When this air cylinder returns, its piston must land softly on a flat end cap. We want a cushion on each side of the piston, 4,000 a year.

Heights are from the piston's end face, which is 18.6 mm across. A neck of 11.6 mm rises 0.7 mm from it, then a lip of 12.6 mm continues to 1.2 mm. The cushion must stay on these without glue. The cylinder is 20 mm in bore, but 21 mm for the first 0.8 mm from the cap's face, from where it tapers to 20 mm over another 1.3 mm. The cap's flat face runs from 10.2 to 20.3 mm in diameter.

The slide brings 0.07 J, and air at 10 bar keeps pushing with 236 N. The lip may touch the cap only after 0.8 mm of give. Air has to get under the cushion to start the next stroke. Expect grease, and 5 to 50 °C.

The energy to absorb is 0.07 J plus 236 N × 0.8 mm = 0.19 J, or 0.26 J. A moulded TPU washer 18 mm across should take about 0.5 J in that distance; this is an estimate to be tested.

It is 2 mm thick, so its face stands 0.8 mm above the lip. The inner edge is 0.7 mm thick with an 11.6 mm hole. It stretches about 9% over the 12.6 mm lip and then snaps into the neck. Above that the hole opens to 13.2 mm, so the lip stands free and the washer can squash around it. After 0.8 mm of give, its 252 mm³ of TPU has about 277 mm³ of room, thanks to the wider wall beside the cap.

Three vents, 1.5 mm wide and 0.5 mm deep, cross the striking face. They let air in under it when the piston has to leave the cap. One mould core forms the vents, recess and hole.

CAD program (build123d, mm):

```python
"""Piston bumper. Three vents in the striking face let the air under it."""

from build123d import *

NECK_D = 11.6
NECK_L = 0.7
PAD_D, PAD_T, PAD_RECESS_D, PAD_VENT_W, PAD_VENT = 18, 2, 13.2, 1.5, 0.5  # piston bumpers
UP = (Align.CENTER, Align.CENTER, Align.MIN)
DOWN = (Align.CENTER, Align.CENTER, Align.MAX)

with BuildPart() as pad:
    Cylinder(PAD_D / 2, PAD_T, align=UP)
    with Locations((0, 0, PAD_T)):
        CounterBoreHole(NECK_D / 2, PAD_RECESS_D / 2, PAD_T - NECK_L)
        with PolarLocations(PAD_D / 2, 3, start_angle=60):
            Box(PAD_D / 2, PAD_VENT_W, PAD_VENT, align=DOWN, mode=Mode.SUBTRACT)

result = pad.part
```
